Job: hold a stirrer's motor on its column, and let the user lower it to set the paddle's depth.

The column is polished stainless tube, 50 mm across with a 2 mm wall, so take care not to dent it. Its top end is the datum; a 54 mm cap sits there and stops the head from rising. A stop collar's upper face is 154 mm down. The head needs at least 90 mm of travel between the two.

The motor hangs on a plate in front, on two parallel 18 mm steel arms. They run horizontally past the column, 50 mm to either side of its centre and 30 mm below datum in the highest position. They must slide to line the motor up with the shaft, then lock.

Motor and plate weigh about 55 N, 211 mm in front of the column's centre; the whole head weighs about 75 N. The motor's torque is 1.6 N m. Wiped with 70% ethanol. 300 a year, and tooling money is short.

Three bores in two directions, with metal only around them, suit a casting. Sand patterns are cheap enough for 300 a year, so it is A356 with 1.5° draft, bored after casting and powder coated.

The 154 mm between cap and collar, less 90 mm of travel, leaves 64 mm of height. I use 51 mm, and get 103 mm of travel. Over that length the motor's overhang loads the bore's ends with 55 x 211 / 51 = 230 N.

A hub 66 mm across surrounds the 50.4 mm column bore. A web 54 mm long crosses it and carries both 18.1 mm arm bores, which are reamed in one set-up so that the arms stay parallel.

Two M6 set screws press the column against the far side of its bore, so no slit or pinch bolt is needed. Brass tips spare the thin tube. At 1.6 N m each gives about 1,300 N, and friction at the far wall alone holds 2 x 1,300 x 0.15 = 390 N. One M6 from above locks each arm.

CAD program (FreeCAD, mm):

```python
"""Head clamp.

The origin is on the column's axis, level with the arms' centres: 30 mm below the column's top end when the head is highest.
Z points up, and the motor hangs towards -X. COLUMN_TOP and ARM_Z are heights above the floor.
"""

import FreeCAD as App
import Part
from FreeCAD import Vector
from math import radians, tan

DRAFT = 1.5  # degrees, on all sand castings
SLIDE = 0.1  # a clamp's bore over the bright bar that it takes
COLUMN_D = 50
COLUMN_TOP = 1040
COLUMN_BORE = COLUMN_D + 0.4  # room for the tube's tolerance
HUB_D = 66  # every casting that rides on the column
CLAMP_L = 54
ARM_D = 18
ARM_Y = 50
ARM_Z = 1010
HEAD_DOWN, HEAD_BOSS = 21, 34
HEAD_UP = COLUMN_TOP - ARM_Z
X = Vector(1, 0, 0)
Y = Vector(0, 1, 0)
Z = Vector(0, 0, 1)

HEAD_TIPS = [(Vector(COLUMN_D / 2, 0, z), X) for z in (-9, 17)]
ARM_TIPS = [(Vector(16, y, ARM_D / 2), Z) for y in (-ARM_Y, ARM_Y)]


def tap(shape, tips, d, wall):
    """Threads through a wall, from the bore outward."""
    for tip, way in tips:
        shape = shape.cut(Part.makeCylinder(d / 2, wall + 4, tip - way * 2, way))
    return shape


def barrel(d, up, down):
    """A cast body that narrows both ways from the parting at z = 0."""
    r = d / 2
    slope = tan(radians(DRAFT))
    section = [(0, -down), (r - down * slope, -down), (r, 0), (r - up * slope, up), (0, up), (0, -down)]
    outline = Part.makePolygon([Vector(x, 0, z) for x, z in section])
    return Part.Face(outline).revolve(Vector(0, 0, 0), Z, 360)


def clamp_casting(up, down, boss, near, far):
    """A hub for the column, crossed by a web whose round ends are centred on y = near and far."""
    r = boss / 2
    slot = Part.Wire([
        Part.LineSegment(Vector(-CLAMP_L, near, -r), Vector(-CLAMP_L, far, -r)).toShape(),
        Part.Arc(Vector(-CLAMP_L, far, -r), Vector(-CLAMP_L, far + r, 0), Vector(-CLAMP_L, far, r)).toShape(),
        Part.LineSegment(Vector(-CLAMP_L, far, r), Vector(-CLAMP_L, near, r)).toShape(),
        Part.Arc(Vector(-CLAMP_L, near, r), Vector(-CLAMP_L, near - r, 0), Vector(-CLAMP_L, near, -r)).toShape(),
    ])
    web = Part.Face(slot).extrude(X * (2 * CLAMP_L))

    # the web's sides narrow both ways from the parting
    wide = CLAMP_L / 2
    slim = wide - boss * tan(radians(DRAFT))
    section = [(wide, 0), (slim, boss), (-slim, boss), (-wide, 0), (-slim, -boss), (slim, -boss), (wide, 0)]
    sides = Part.makePolygon([Vector(x, -2 * HUB_D, z) for x, z in section])
    web = web.common(Part.Face(sides).extrude(Y * (4 * HUB_D)))

    clamp = web.fuse(barrel(HUB_D, up, down)).removeSplitter()
    roots = [
        e for e in clamp.Edges
        if isinstance(e.Curve, Part.Circle) and abs(abs(e.CenterOfMass.z) - boss / 2) < 0.01
    ]
    clamp = clamp.makeFillet(2, roots)
    rims = [
        e for e in clamp.Edges
        if isinstance(e.Curve, Part.Circle) and not -down + 0.01 < e.CenterOfMass.z < up - 0.01
    ]
    return clamp.makeFillet(2, rims)


def head_clamp_casting():
    return clamp_casting(HEAD_UP, HEAD_DOWN, HEAD_BOSS, -ARM_Y, ARM_Y)


head = head_clamp_casting()
head = head.cut(Part.makeCylinder(COLUMN_BORE / 2, 4 * HUB_D, Vector(0, 0, -2 * HUB_D)))
for y in (-ARM_Y, ARM_Y):
    head = head.cut(Part.makeCylinder((ARM_D + SLIDE) / 2, 2 * HUB_D, Vector(-HUB_D, y, 0), X))
head = tap(head, HEAD_TIPS + ARM_TIPS, 6, 8)

result = head.removeSplitter()
Part.show(result)
```
